Road spray and grit must stay out of a pedal's crank-end bearing, and its grease must stay in. This part closes the gap between the turning body and the spindle.

Heights from the floor of the recess in the body:
- Recess: 22 mm diameter, 4.5 mm deep. Its floor is a ledge that reaches in to 20.3 mm, with the bearing below.
- Spindle: a ground surface of 16 mm diameter.
- Spindle collar: 19 mm diameter, its face at 4 mm. It turns relative to the body, so keep clear of it.

The part goes in first. The spindle then enters from the collar side, with a small chamfer leading. Cadence is about 90 turns a minute, and drag should be slight. Expect water, salt and mineral grease. Quantity: 300,000 a year.

Nitrile rubber stands the grease, and compression moulding makes the ring in one piece, parted clear of the surfaces that seal.

The rim is 22.6 mm outside and 2 mm thick. The 22 mm recess squeezes it by 0.3 mm a side. Its inside is free, so it shrinks as a ring, by 0.6 / 22.6 = 2.7%. That grip is light, but the lip's push against the spindle adds to it, and the lip slips first, being greased and at a smaller radius. So the rim is held and centred without glue. A lead-in on its lower edge helps it enter. At 3.5 mm high it stands on the ledge and stays 0.5 mm clear of the collar.

The lip is 15.2 mm inside, so the 16 mm spindle stretches it by 0.4 mm a side. The squeezed rim also carries the lip's root inward by about 0.3 mm, so between root and tip the lip gives way by 0.7 mm in all. Its end face is 0.8 mm high along the spindle, and the slanting lip is about 0.65 mm thick there, to keep the drag low.

The lip leans toward the bearing, the way the spindle enters, so assembly does not fold it back. The price is that it holds grease in better than it resists a water jet from outside. That needs testing.

The part in CadQuery (millimetres):

```python
"""Seal. Drawn as moulded, standing on the floor of its recess, which squeezes and centres the rim. The lip leans the way that the spindle goes in."""

import cadquery as cq

SEAL_D, SEAL_H, SEAL_T = 22.6, 3.5, 2           # its rim, as moulded
LIP_D, LIP_Z, LIP_T, LIP_ROOT = 15.2, 1, 0.8, 1.3

rim, heel, lip = SEAL_D / 2, SEAL_D / 2 - SEAL_T, LIP_D / 2
seal = (
    cq.Workplane("XZ")
    .polyline([(heel, 0), (rim - 0.5, 0), (rim, 1), (rim, SEAL_H), (heel, SEAL_H),
               (lip, LIP_Z + LIP_T), (lip, LIP_Z), (heel, SEAL_H - LIP_ROOT)])
    .close()
    .revolve(360, (0, 0, 0), (0, 1, 0))
)

result = seal
```
